- Covers the opening through which an electrician reaches a 2.2 kW motor's terminals, inside a closed steel beam.
- The opening is 260 wide and 140 high with corners of 10, in an upright wall 4 thick. Datum: its centre.
- The wall has four M4 threads, at 140 to either side and 55 up and down.
- The motor is cooled by its own fan and heats the beam's inside, so air must pass here too, while hands stay out.
- It hangs about 1.9 m above the floor, indoors, in a damp hall.
- It comes off only for service. One per machine, six machines a year.

A flat plate does the job. I cut it by laser from 4 mm S235 and paint it; a folded or hinged door would add work for something opened once in years.

It measures 300 x 180, so it laps the opening by 20 mm on every side. The screw holes, 4.5 mm for M4, lie in the middle of that lap, 10 mm from the opening's edge and 10 mm from the plate's. The corners are rounded to 10 mm, because it is handled overhead.

For the air there are ten upright slots, 8 wide and 120 long, at a pitch of 20. Together they open about 95 cm2 and stay inside the 140 mm height of the opening. At 8 mm wide they are too narrow for a finger to reach the terminals.

The model, in FreeCAD:

```python
"""Hatch."""

import FreeCAD as App
import Part
from FreeCAD import Vector

CLEAR = {4: 4.5, 5: 5.5, 6: 6.6, 8: 9, 10: 11, 12: 13.5, 14: 16, 16: 18}  # ISO 273
BEAM_WALL = 4
VENT_W = 8
VENT_L = 120
VENT_PITCH = 20
VENT_COUNT = 10
HATCH_W = 260
HATCH_H = 140
HATCH_LAP = 20
HATCH_SCREWS = (280, 110)


def vent_slots():
    r = VENT_W / 2
    h = VENT_L / 2 - r
    wire = Part.Wire([
        Part.LineSegment(Vector(r, -h, 0), Vector(r, h, 0)).toShape(),
        Part.Arc(Vector(r, h, 0), Vector(0, h + r, 0), Vector(-r, h, 0)).toShape(),
        Part.LineSegment(Vector(-r, h, 0), Vector(-r, -h, 0)).toShape(),
        Part.Arc(Vector(-r, -h, 0), Vector(0, -h - r, 0), Vector(r, -h, 0)).toShape(),
    ])
    slot = Part.Face(wire).extrude(Vector(0, 0, BEAM_WALL))
    x0 = -VENT_PITCH * (VENT_COUNT - 1) / 2
    return [slot.translated(Vector(x0 + i * VENT_PITCH, 0, 0)) for i in range(VENT_COUNT)]


width = HATCH_W + 2 * HATCH_LAP
height = HATCH_H + 2 * HATCH_LAP
part = Part.makeBox(width, height, BEAM_WALL, Vector(-width / 2, -height / 2, 0))
part = part.makeFillet(10, [e for e in part.Edges if e.BoundBox.ZLength > BEAM_WALL / 2])

screws = [
    Part.makeCylinder(CLEAR[4] / 2, BEAM_WALL, Vector(sx * HATCH_SCREWS[0] / 2, sy * HATCH_SCREWS[1] / 2, 0))
    for sx in (-1, 1)
    for sy in (-1, 1)
]
part = part.cut(vent_slots() + screws)

result = part
Part.show(result)
```
